- Job: lid over the power electronics in the tail of a crop spraying drone, round three sides of an upright battery.
- Datum: x toward the tail, y right, z up from the ground.
- Battery: x 124 to 234, y ±86.5; it slides out upward.
- Frame's outer corners, right half: (126, 171), (136, 174), (185, 136), (248, 136), (298, 86).
- The lower edge sits in a gasket channel, at z = 425.2 at x = 126, rising to 435.2 at x = 240, then level.
- Frame posts with M3 threads, tops at (135, ±138, 432), (227, ±96.8, 445), (275, ±63, 442). Spacing between cover and posts can be 0.9 mm out. Sealing washers are 6 mm.
- Plugs inside reach z = 451.
- A power socket, 34 x 42 mm, stands level at z = 440 about (215, −130). Its body passes down through x 208 to 222, y −128 to −112; its M3 holes are at (203, −120) and (227, −120).
- Sun, hosing, crop chemicals. 1,500 a year.

The cover must keep water out for years in the sun, so it is moulded in ASA with a 2.4 mm skin. The walls lean 1 degree to leave the mould. The top lies at z = 464, well above the plugs, and slopes at the sides and tail.

Six bosses, 14 mm long, stand on the frame's posts. They set the gasket's squeeze, however hard the screws are driven. A spacing error of 0.9 mm is shared by two screws, 0.45 each. Holes of 4 mm for M3 and recesses of 7 mm for the 6 mm washers both allow 0.5. The recess would leave almost no wall in the 7.6 mm boss, so its head widens to a 10.2 mm cup with a 1.6 mm wall.

The socket stands in a well, open to the left side, whose floor keeps the 2.4 mm skin. A 16 x 18 mm opening passes its body with 1 mm to spare all round. The gap to the battery's sides is 2.7 mm.

The model, in CadQuery:

```python
"""Rear cover."""

import math
import cadquery as cq

DRAFT = 0.7
RIM = [(-345, 307), (-329, 307), (-302, 340), (-190, 362), (-140, 368), (126, 423), (240, 433), (310, 433)]
SKIN, BOSS_LONG = 2.4, 14
COVER_SEAT = 7  # the recess for a screw's head and washer
COVER_HOLE = 4  # screw and washer both have room for the unlike shrinkage of cover and frame
CUP_WALL, CUP_FLOOR = 1.6, 2  # a boss widens into a cup round that recess
GASKET = 2.2
REAR_PLAN = [(126, 171.3), (136.4, 174.9), (185.3, 136.9), (248.4, 136.9), (298.9, 86.4)]
BAY_PLAN = [(126, 89.2), (230.6, 89.2), (237.4, 82.4)]
REAR_TOP = 464
REAR_TRUE = 430
REAR_SLOPES = [((0, 96, 464), (0, 0.28, 1)), ((0, 128, 455), (0, 0.4, 1)), ((262, 0, 464), (0.32, 0, 1)), ((262, 66, 464), (0.22, 0.22, 1))]  # a point and the normal of each facet
REAR_SCREWS = [(135, 138, 446), (227, 96.8, 459), (275, 63, 456)]
SOCKET, SOCKET_PITCH = (215, -124, 440), 24


def tan(degrees):
    return math.tan(math.radians(degrees))


def both(half):
    """A whole outline from its right half."""
    return [*half, *((x, -y) for x, y in reversed(half))]


def pairs(points):
    """Each point and its mirror image on the left."""
    return [(p[0], side * p[1], *p[2:]) for p in points for side in (-1, 1)]


def rect(x0, x1, y0, y1):
    return [(x0, y0), (x1, y0), (x1, y1), (x0, y1)]


def inset(points, by):
    """The outline moved inward, with sharp corners."""
    ring = [cq.Vector(x, y, 0) for x, y in points]
    edges = list(zip(ring, ring[1:] + ring[:1]))
    turn = math.copysign(1, sum(a.cross(b).z for a, b in edges))
    inward = [cq.Vector(0, 0, turn).cross(b - a).normalized() for a, b in edges]
    moved = [p + (m + n) * (by / (1 + m.dot(n))) for p, m, n in zip(ring, inward[-1:] + inward, inward)]
    return [(p.x, p.y) for p in moved]


def outline(points):
    return cq.Face.makeFromWires(cq.Wire.makePolygon([cq.Vector(*p) for p in points], close=True))


def skinned(lower, upper):
    """The solid with flat faces between two rings of corners."""
    sides = [outline([lower[k - 1], lower[k], upper[k], upper[k - 1]]) for k in range(len(lower))]
    shell = cq.Shell.makeShell([outline(lower), outline(upper), *sides])
    return cq.Workplane(obj=cq.Solid.makeSolid(shell))


def prism(points, z0, z1, draft=0.0, at=None):
    """An outline, true at the height at, whose walls lean in by the draft as z rises."""
    at = z0 if at is None else at
    return skinned(*([(x, y, z) for x, y in inset(points, (z - at) * tan(draft))] for z in (z0, z1)))


def above(profile, lift=0.0):
    """Everything above a side profile, right across."""
    points = [*((x, z + lift) for x, z in profile), (profile[-1][0], 700), (profile[0][0], 700)]
    return cq.Workplane("XZ").polyline(points).close().extrude(400, both=True)


def post(at, root, tip, d, draft=DRAFT):
    """An upright boss or core pin, d across at its tip."""
    long = abs(tip - root)
    way = cq.Vector(0, 0, 1 if tip > root else -1)
    return cq.Workplane(obj=cq.Solid.makeCone(d / 2 + long * tan(draft), d / 2, long, cq.Vector(at[0], at[1], root), way))


def mirrored(facets):
    return [((p[0], side * p[1], p[2]), (n[0], side * n[1], n[2])) for p, n in facets for side in ((1, -1) if n[1] else (1,))]


def rear_outline():
    """The U round the battery bay."""
    return both(REAR_PLAN) + both(BAY_PLAN)[::-1]


def socket_well(grow=0.0):
    x, y, z = SOCKET
    return prism(inset(rect(x - 19, x + 19, y - 30, y + 17), -grow), z - grow, z + 40, -1, z)


def rear_shape(sink):
    """The outer shape, with every face moved in by so much."""
    shape = prism(inset(rear_outline(), sink), 410, 470, 1, REAR_TRUE)
    for point, normal in [((0, 0, REAR_TOP), (0, 0, 1)), *mirrored(REAR_SLOPES)]:
        way = cq.Vector(*normal).normalized()
        plane = cq.Plane(cq.Vector(*point) - way * sink, None, way)
        shape = shape.cut(cq.Workplane(plane).rect(1200, 1200).extrude(300))
    return shape.cut(socket_well(sink))


def make_rear_cover():
    cover = rear_shape(0).intersect(above(RIM, GASKET)).cut(rear_shape(SKIN))

    # screw bosses, ending within the skin
    limit = rear_shape(SKIN / 2)
    for p in pairs(REAR_SCREWS):
        boss = post(p, p[2], p[2] - BOSS_LONG, 7.6)
        cup = post(p, p[2] + 12, p[2] - CUP_FLOOR, COVER_SEAT + 2 * CUP_WALL)
        cover = cover.union(boss.union(cup).intersect(limit))

    # screw seats and holes
    for p in pairs(REAR_SCREWS):
        cover = cover.cut(post(p, p[2] + 16, p[2], COVER_SEAT, 1))
        cover = cover.cut(post(p, p[2] - BOSS_LONG - 1, p[2] + 1, COVER_HOLE, 0.6))

    # socket opening and its two screws
    x, y, z = SOCKET
    socket_screws = [(x + k * SOCKET_PITCH / 2, y + 4) for k in (-1, 1)]
    pins = cq.Workplane("XY", origin=(0, 0, z - 4)).pushPoints(socket_screws).circle(3.4 / 2).extrude(5)
    return cover.cut(pins).cut(prism(rect(x - 8, x + 8, y - 5, y + 13), z - 4, z + 1, -2))


result = make_rear_cover()
```
